- Joins the thin capillary of a small refrigeration circuit to the evaporator pipe, in line with it.
- Evaporator side: copper pipe, 6.35 mm outside, 0.8 mm wall.
- Capillary side: copper tube, 2 mm outside, 1 mm bore.
- Both joints must stay tight for good against R134a at up to 18 bar, and are made by torch.
- The part must not throttle the flow; that is the capillary's work.
- It runs below freezing and is wrapped in foam tape to 25 mm across.
- 600 a year.

The two tubes differ too much in size for one to be brazed straight into the other, so a turned copper piece takes both. Copper matches the tubes and brazes to them readily.

Each end has a socket 8 mm deep: 6.4 mm bore for the pipe and 2.1 mm for the capillary, which leaves a thin gap for the braze. Between them 4 mm of solid metal has a 1.5 mm passage. It is wider than the capillary's 1 mm bore, so it doesn't throttle, and narrower than either tube, so both stop against a step and can't be pushed too far.

Outside, the body is 9 mm across at the pipe and tapers to 5 mm at the capillary, which brings the small end nearer to the thin tube in heat capacity. The thinnest wall is 1.3 mm; at 18 bar it sees 1.8 x 3.2 / 1.3 = 4.4 MPa. The length is 20 mm.

The part in OpenSCAD (millimetres):

```openscad
// Reducer.

$fn = 96;

SOCKET = 8;
REDUCER_L = 20;
REDUCER_PROFILE = [
    [3.2, 0],
    [4.5, 0],
    [4.5, 11],
    [2.5, 14],
    [2.5, REDUCER_L],
    [1.05, REDUCER_L],
    [1.05, REDUCER_L - SOCKET],
    [0.75, REDUCER_L - SOCKET],
    [0.75, SOCKET],
    [3.2, SOCKET]
];

module reducer() {
    rotate_extrude()
        polygon(REDUCER_PROFILE);
}

reducer();
```
